This is the body of a 58 kg electric motor for hosed-down plant rooms, 20,000 a year; it grips the stator and sheds most of 1,200 W to air blown forward along its outside. Measured back from the motor's flange seat, the stator core (diameter 175.06 to 175.09 mm, 50 N m at peak) is pressed in from behind to lie at 73 to 233, its coil ends reach radius 81, and end shields seat at 32 and 276 in 176 H7 registers, each with three M8 bolts at radius 96, at 0, 120 and 240 degrees from the top. The 12 mm foot holes lie on 190 x 140, the first pair at 70, with soles 112 below the axis; 112 above it sit a 98 mm square terminal box at 86 (M5 screws on a 76 square, six leads beneath) and an M8 lifting eye at 160, and an 84 x 32 rating plate, on two 2 mm grooved pins 76 apart, and an M5 earth screw need places.

Fins, feet, lugs and pads in one piece call for a sand casting, and grey iron keeps its grip because it expands slightly less than the steel core. The barrel is 6.5 mm thick over the core. Even at 0.02 mm tight, the least that an H7 seat leaves, its hoop stress is 0.02 / 175 x 100,000 = 11 MPa, which presses with 0.85 MPa and holds about 650 N m if the core does not yield; 50 are needed.

The core passes the 176 mm rear register freely, enters its 175 H7 seat and stops at a shoulder of 172. A 24 x 76 mm window under the box lets the leads up, and a well in the pad holds their slack.

Fins are 4.4 mm thick at the tip, on a 14 mm pitch. Those at the sides lie level, so they draw when the frame is cast on its side; the upright ones are cored. The top bolt's hole at the front would open into the well, so a boss keeps it blind and the water out.

The model, in CadQuery:

```python
"""Frame. With stock: the raw casting's outside."""

from math import cos, radians, sin, sqrt, tan
import cadquery as cq

DRAFT = tan(radians(1.5))
EDGE = 0.5  # chamfer on the machined edges that a hand meets
FLANGE_R = 150
AXIS_H, FOOT_A, FOOT_B, FOOT_C, FOOT_HOLE = 112, 190, 140, 70, 12
FOOT_L, FOOT_T, FOOT_IN, FOOT_OUT, RIB_T = 180, 15, 69, 115, 8
FOOT_X = FOOT_C + FOOT_B / 2
FRAME_X0, FRAME_X1, FRAME_R = 32, 276, 94
FIN_X0, FIN_X1, FIN_R, FIN_PITCH = 45, 268, 108, 14
FIN_T = 4.4  # so that grey iron fills the rounded tip
FINS = ((0, FIN_R, (-4, -3, -2, -1, 1, 2, 3, 4)), (90, FIN_R, range(-2, 6)), (270, FIN_R, range(-5, 3)),  # way, reach, places in pitches
        (180, FIN_R - 4, range(-3, 4)))  # between the feet
SHORT_FIN_X0, SHORT_FIN_X1 = 82, 240
LUG_L, LUG_W, LUG_ANGLES = 20, 20, (0, 120, 240)  # from the top
BOLT_R = 96
LUG_TAP = 18
LUG_DRILL = 24
REGISTER_R = 88
PAD_Z, PAD_L, PAD_W, WELL_Z, BOX_TAP = 112, 100, 96, 95, 13
WELL, WINDOW, WINDOW_X = ((82, 58), (60, 82)), (24, 76), 69  # the leads' way into the box
EYE_X, EYE_TAP = 160, 15  # the ring stands along the shaft, so that a hook passes beside the lid
EARTH_AT, EARTH_TAP = (110, FOOT_OUT, FOOT_T / 2 - AXIS_H), 10  # on the foot away from the rating plate
PLATE = (84, 32)
PLATE_X = 156
PLATE_R = 107.5
PLATE_ANGLE = 40
PIN_SPAN = 76
PIN_DEPTH = 6
CORE_X0 = 73
CORE_L = 160
STATOR_R = 87.5
CORE_X1 = CORE_X0 + CORE_L
STOP_R, STOP_L = 86, 4  # the frame grips the whole core, which is pressed home against this shoulder
BOX_X = 86
BOX_CORNER = 11
BOX_SCREW_SPAN = 76


def grid(dx, dy, nx=2, ny=2, x=0, y=0):
    return [(x + (i - (nx - 1) / 2) * dx, y + (j - (ny - 1) / 2) * dy) for j in range(ny) for i in range(nx)]


def clock(r, angle):
    """y and z at an angle from the top."""
    return -r * sin(radians(angle)), r * cos(radians(angle))


BOLTS = [clock(BOLT_R, a) for a in LUG_ANGLES]
FOOT_HOLES = grid(FOOT_B, FOOT_A, x=FOOT_X)
BOX_SCREWS = grid(BOX_SCREW_SPAN, BOX_SCREW_SPAN)
PINS = grid(PIN_SPAN, 0, 2, 1)
ON_PLATE = cq.Plane(origin=(PLATE_X, *clock(PLATE_R, PLATE_ANGLE)), xDir=(1, 0, 0), normal=(0, *clock(1, PLATE_ANGLE)))


def outline(*corners):
    """A polygon through (u, v), or (u, v, radius) where the corner is rounded."""
    shape = cq.Sketch().face(cq.Wire.makePolygon([cq.Vector(c[0], c[1], 0) for c in corners], close=True))
    for u, v, r in (c for c in corners if len(c) == 3):
        shape = shape.vertices(cq.selectors.NearestToPointSelector((u, v, 0))).fillet(r).reset()
    return shape


def across(x):
    return cq.Workplane("YZ", origin=(x, 0, 0))


def level(z, x=0):
    return cq.Workplane("XY", origin=(x, 0, z))


def turned(*points):
    """A solid of revolution about the shaft, from its profile in (x, r)."""
    return cq.Workplane("XY").polyline(points).close().revolve(360, (0, 0, 0), (1, 0, 0))


def fin(offset, angle=0, thick=FIN_T, tip=None, corner=2, depth=36):
    """Section of a tapered fin or lug that points up, then turned by angle."""
    tip = tip or sqrt(FIN_R**2 - offset**2)
    root = thick / 2 + depth * DRAFT
    section = outline((offset - root, tip - depth), (offset + root, tip - depth),
                      (offset + thick / 2, tip, corner), (offset - thick / 2, tip, corner))
    return section.moved(cq.Location((0, 0, 0), (0, 0, 1), angle))


def rails(section, x0, x1, tip=FOOT_OUT, slope=DRAFT):
    """A section on both sides of the frame; it runs from x0 to x1 at y = tip, and its ends slope."""
    plan = (
        cq.Workplane("XY")
        .polyline([(x0 - slope * tip, 0), (x1 + slope * tip, 0), (x1 - slope, tip + 1), (x0 + slope, tip + 1)])
        .close()
        .extrude(FLANGE_R, both=True)
    )
    side = across(0).placeSketch(section).extrude(x1 + slope * tip + 1).intersect(plan)
    return side.union(side.mirror("XZ"))


def flared(section, x, z0, z1, slope):
    """A solid from z0 to z1 that widens on the way; section gives its outline for a growth."""
    end = section(abs(z1 - z0) * slope).moved(cq.Location((0, 0, z1 - z0)))
    return level(z0, x).placeSketch(section(0), end).loft(ruled=True)


def box_pad(grow):
    return cq.Sketch().rect(PAD_L + 2 * grow, PAD_W + 2 * grow).vertices().fillet(BOX_CORNER + grow).reset()


def eye_pad(grow):
    return cq.Sketch().circle(FIN_PITCH + grow)


def well(grow):
    (a, b), (c, d) = [(length / 2 + grow, width / 2 + grow) for length, width in WELL]
    r, s = 5 + grow, 5 - grow  # outer and inner corners
    return outline((a, b, r), (c, b, s), (c, d, r), (-c, d, r), (-c, b, s), (-a, b, r),
                   (-a, -b, r), (-c, -b, s), (-c, -d, r), (c, -d, r), (c, -b, s), (a, -b, r))


FRAME_BORE = [(FRAME_X0, REGISTER_R + 0.5), (FRAME_X0 + 0.5, REGISTER_R), (CORE_X0 - 2 * STOP_L, REGISTER_R), (CORE_X0 - STOP_L, STOP_R), (CORE_X0, STOP_R),
              (CORE_X0, STATOR_R), (CORE_X1 + 2, STATOR_R), (CORE_X1 + 5, REGISTER_R), (FRAME_X1 - 0.5, REGISTER_R), (FRAME_X1, REGISTER_R + 0.5)]
stock = 0

sole, instep, front, rear = -AXIS_H - stock, FOOT_T - AXIS_H, FRAME_X0 - stock, FRAME_X1 + stock
lug_y, lug_z = BOLTS[2]

# upright fins above and below, level ones at the sides
fins = [face for angle, r, places in FINS for k in places
        for face in fin(k * FIN_PITCH, angle, tip=sqrt(r**2 - (k * FIN_PITCH) ** 2))]
circle = cq.Face.makeFromWires(cq.Wire.makeCircle(FRAME_R, cq.Vector(0, 0, 0), cq.Vector(0, 0, 1)))
barrel = circle.fuse(*fins).clean().Faces()[0]
roots = [arc for arc in barrel.Edges() if arc.geomType() == "CIRCLE" and arc.Length() > FIN_T]
barrel = barrel.fillet2D(2, [v for arc in roots for v in arc.Vertices()])
frame = cq.Workplane(obj=cq.Solid.extrudeLinear(barrel.moved(across(FRAME_X0).plane.location), cq.Vector(FRAME_X1 - FRAME_X0, 0, 0)))
frame = frame.intersect(turned((FRAME_X0 + 3, 0), (FRAME_X0 + 3, FRAME_R - 1), (FIN_X0 + 1, FIN_R + 2), (FIN_X1 - 1, FIN_R + 2),
                               (FRAME_X1 - 2, FRAME_R - 1), (FRAME_X1 - 2, 0)))
frame = frame.union(turned((front - FRAME_R * DRAFT, 0), (front, FRAME_R), (rear, FRAME_R), (rear + FRAME_R * DRAFT, 0)))

for x0, x1 in ((front, FRAME_X0 + LUG_L), (FRAME_X1 - LUG_L, rear)):  # bolt lugs, and a short fin between each pair
    frame = frame.union(rails(fin(-lug_z, -90, LUG_W - 1, lug_y + LUG_W / 2, 6), x0, x1, lug_y + LUG_W / 2))
    frame = frame.union(across(x0).placeSketch(fin(0, 0, 2 * FIN_PITCH, BOLT_R + 9, 1, 20)).extrude(x1 - x0))
frame = frame.union(rails(fin(-lug_z, -90), SHORT_FIN_X0, SHORT_FIN_X1, sqrt(FIN_R**2 - lug_z**2), 0.4))
frame = frame.union(across(EYE_X).placeSketch(fin(0)).extrude(SHORT_FIN_X1 - EYE_X))

foot = outline((FOOT_IN, sole), (FOOT_OUT, sole), (FOOT_OUT, instep - 0.5, 1.5), (75, instep + 0.5, 3), (67, -72, 3),
               (72, -58), (52, -66), (FOOT_IN, 2 - AXIS_H))
rib = outline((66, instep - 2), (FOOT_OUT - 4, instep - 2), (86, lug_z - 1), (66, lug_z - 1))
frame = frame.union(rails(foot, FOOT_X - FOOT_L / 2, FOOT_X + FOOT_L / 2))
frame = frame.union(rails(rib, FOOT_X - RIB_T / 2, FOOT_X + RIB_T / 2))

# pads of the terminal box and the lifting eye
frame = frame.union(flared(box_pad, BOX_X, PAD_Z + stock, PAD_Z - 36, DRAFT))
frame = frame.union(flared(eye_pad, EYE_X, PAD_Z + stock, PAD_Z - 36, DRAFT))

half = PLATE[1] / 2 + 1
high, low = (ON_PLATE.toWorldCoords((0, side * half, 0)) for side in (1, -1))
pads = rails(outline((-high.y, high.z), (-low.y, low.z), (-low.y - 3, 5 * FIN_PITCH), (-high.y, 5 * FIN_PITCH)),
             PLATE_X - PLATE[0] / 2 - 2, PLATE_X + PLATE[0] / 2 + 2, -low.y)
frame = frame.union(cq.Workplane(obj=pads.solids("<Y").val()))  # the rating plate's pad bridges two fins

frame = frame.cut(flared(well, BOX_X, WELL_Z, PAD_Z + stock, tan(radians(1))))
frame = frame.cut(level(WELL_Z, WINDOW_X).rect(*WINDOW).extrude(-22).edges("|Z").fillet(5))
# keeps the top bolt's hole blind
frame = frame.union(across(FRAME_X0 + LUG_L / 2).pushPoints(BOLTS[:1]).circle(7.5).extrude(LUG_L - 1))

if not stock:
    frame = frame.intersect(across(FRAME_X0).rect(2 * FLANGE_R, 2 * FLANGE_R).extrude(FRAME_X1 - FRAME_X0))
    frame = frame.cut(turned((FRAME_X0, 0), *FRAME_BORE, (FRAME_X1, 0)))
    soles = frame.faces("<Z").edges().vals()
    box_top = frame.faces(">Z").faces("<X").val()
    frame = frame.newObject(soles + box_top.outerWire().Edges()).chamfer(EDGE)
    frame = frame.cut(
        cq.Workplane("XZ", origin=(EYE_X - FIN_PITCH, 0, PAD_Z))
        .polyline([(EDGE, 0), (-EDGE, 0), (-EDGE, -2 * EDGE)])
        .close()
        .revolve(360, (FIN_PITCH, 0, 0), (FIN_PITCH, 1, 0))
    )  # the same chamfer round the eye's pad

    for x, way in ((FRAME_X0, 1), (FRAME_X1, -1)):
        frame = frame.cut(across(x).pushPoints(BOLTS).circle(4).extrude(way * LUG_TAP))
        frame = frame.cut(across(x).pushPoints(BOLTS).circle(3.4).extrude(way * (LUG_DRILL - 2)))

    r = FOOT_HOLE / 2
    foot_hole = (
        cq.Workplane("XZ")
        .polyline([(0, sole - 1), (r + EDGE, sole - 1), (r + EDGE, sole), (r, sole + EDGE),
                   (r, instep - EDGE), (r + EDGE, instep), (r + EDGE, instep + FOOT_T), (0, instep + FOOT_T)])
        .close()
        .revolve(360, (0, 0, 0), (0, 1, 0))
    )
    for x, y in FOOT_HOLES:
        frame = frame.cut(foot_hole.translate((x, y, 0)))

    frame = frame.cut(level(PAD_Z, BOX_X).pushPoints(BOX_SCREWS).circle(2.5).extrude(-BOX_TAP))
    frame = frame.cut(level(PAD_Z, EYE_X).circle(4).extrude(-EYE_TAP))
    frame = frame.cut(cq.Workplane("XZ", origin=EARTH_AT).circle(2.5).extrude(EARTH_TAP))
    frame = frame.cut(cq.Workplane(ON_PLATE).pushPoints(PINS).circle(1).extrude(-PIN_DEPTH))

result = frame
```
